This piece takes the torque from a car's upper steering shaft into a splined tube. Distances run from its mouth.

- Upper shaft: 19.05 mm round, 14.0 across two flats, tip at 34 mm. It must be gripped without play.
- An M8 bolt crosses it square to the flats at 14 mm, tightened to 25 N m. Its nut, of weldable steel, is fixed to this piece: foot 14.5 mm across, pilot 10.3 mm across reaching 1.7 mm into the wall.
- Tube: S355, 29 mm outside, 21 mm bore with eight spline grooves 5 mm wide and 25 mm across their floors, starting at 70 mm and permanently joined.
- A sliding shaft with a 19 mm core must stop against this piece at 73 mm.
- 100 N m in use; 200 N m without fracture.
- Road salt and water.
- 20,000 a year.

The two ends need different hollows, so the socket is cold extruded from both ends in 23MnB4, which keeps its work hardening. A 4 mm web with a 13 mm hole stays between them.

The front bore is 19.2 mm, 14.1 across flats, with a 1 mm lead-in. Outside flats 19 mm apart seat the nut and the bolt's head. They leave 2.45 mm of wall, so the nut's pilot ends 0.75 mm short of the shaft.

A 2 mm slit through one round side lets the bolt draw the flats together. It runs about 21 mm deep at the bore, past the bolt's line.

At the rear a 20.8 mm register enters the tube by 3 mm, and its end face is the slide's stop. A 2 mm bevel takes the weld: about 170 mm² at 13.5 mm radius, or 44 MPa at 100 N m.

The model, in CadQuery:

```python
"""Socket."""

import cadquery as cq

M8_CLEAR = 8.5
SOCKET_D, SOCKET_AF, SOCKET_L, CONE_L = 24, 19, 37, 6
FLAT_L, RUN_OUT_R, NUT_Z = 35, 8, 14
SLIT_W, SAW_D, SAW_Y, SAW_Z = 2, 50, -33, 12  # the slit runs out in the saw's arc
UPPER_D, UPPER_AF, LEAD_IN = 19.2, 14.1, 1  # takes a 3/4 inch double-D shaft, 19.05 x 14
WEB_T, VENT_D, HOLLOW_D = 4, 13, 17  # pierced floor of the socket, and the hollow behind it
SEAM_Z, SEAM_BEVEL, REGISTER_L = 70, 2, 3  # extruded and welded to the tube, not swaged from it
TUBE_D = 29
TUBE_BORE = 21
PILOT_HOLE = 10.5
PLAY = 0.1


def outline(*points):
    """A polygon; a point's third number is the radius of its corner."""
    corners = [p[:2] for p in points]
    s = cq.Sketch().polygon(corners + corners[:1])
    for x, y, radius in (p for p in points if len(p) == 3):
        s = s.reset().vertices(cq.selectors.NearestToPointSelector((x, y, 0))).fillet(radius)
    return s.reset()


def turned(*points):
    """The body of an outline (r, z) about z."""
    return cq.Workplane("XZ").placeSketch(outline(*points)).revolve(360, (0, 0, 0), (0, 1, 0))


def double_d(d, af):
    """A circle with two flats, square to x."""
    return cq.Sketch().circle(d / 2).rect(af, d + 1, mode="i")


REGISTER_R, REGISTER_END = TUBE_BORE / 2 - PLAY, SEAM_Z + REGISTER_L
SOCKET_NOSE = [(0, 0), (SOCKET_D / 2 - 0.5, 0), (SOCKET_D / 2, 0.5), (SOCKET_D / 2, SOCKET_L + 1, 4), (TUBE_D / 2, SOCKET_L + CONE_L, 10)]
SOCKET_TAIL = [(TUBE_D / 2, SEAM_Z - SEAM_BEVEL), (TUBE_D / 2 - SEAM_BEVEL, SEAM_Z), (REGISTER_R, SEAM_Z), (REGISTER_R, REGISTER_END, 0.5), (HOLLOW_D / 2, REGISTER_END),
               (HOLLOW_D / 2, SOCKET_L + WEB_T + 1, 1.5), (VENT_D / 2, SOCKET_L + WEB_T), (0, SOCKET_L + WEB_T)]

flats = (
    cq.Workplane("XZ")
    .pushPoints([(-SOCKET_AF / 2 - RUN_OUT_R, 0), (SOCKET_AF / 2 + RUN_OUT_R, 0)])
    .slot2D(2 * FLAT_L + 2 * RUN_OUT_R, 2 * RUN_OUT_R, 90)
    .extrude(TUBE_D, both=True)
)
upper = cq.Workplane("XY").placeSketch(double_d(UPPER_D, UPPER_AF)).extrude(SOCKET_L)
body = turned(*SOCKET_NOSE, *SOCKET_TAIL).cut(flats).cut(upper)

mouth = body.faces("<Z").val().innerWires()[0]
body = body.newObject(mouth.Edges()).chamfer(LEAD_IN)

vent = cq.Workplane("XY").circle(VENT_D / 2).extrude(SOCKET_L + WEB_T)
slit = (
    cq.Workplane("YZ")
    .center(SAW_Y, 0)
    .slot2D(2 * SAW_Z + SAW_D, SAW_D, 90)
    .extrude(SLIT_W / 2, both=True)
)
body = body.cut(vent).cut(slit)

for side, d in ((1, PILOT_HOLE), (-1, M8_CLEAR)):
    body = body.cut(cq.Workplane("YZ", origin=(0, 0, NUT_Z)).circle(d / 2).extrude(side * SOCKET_D))

result = body
```
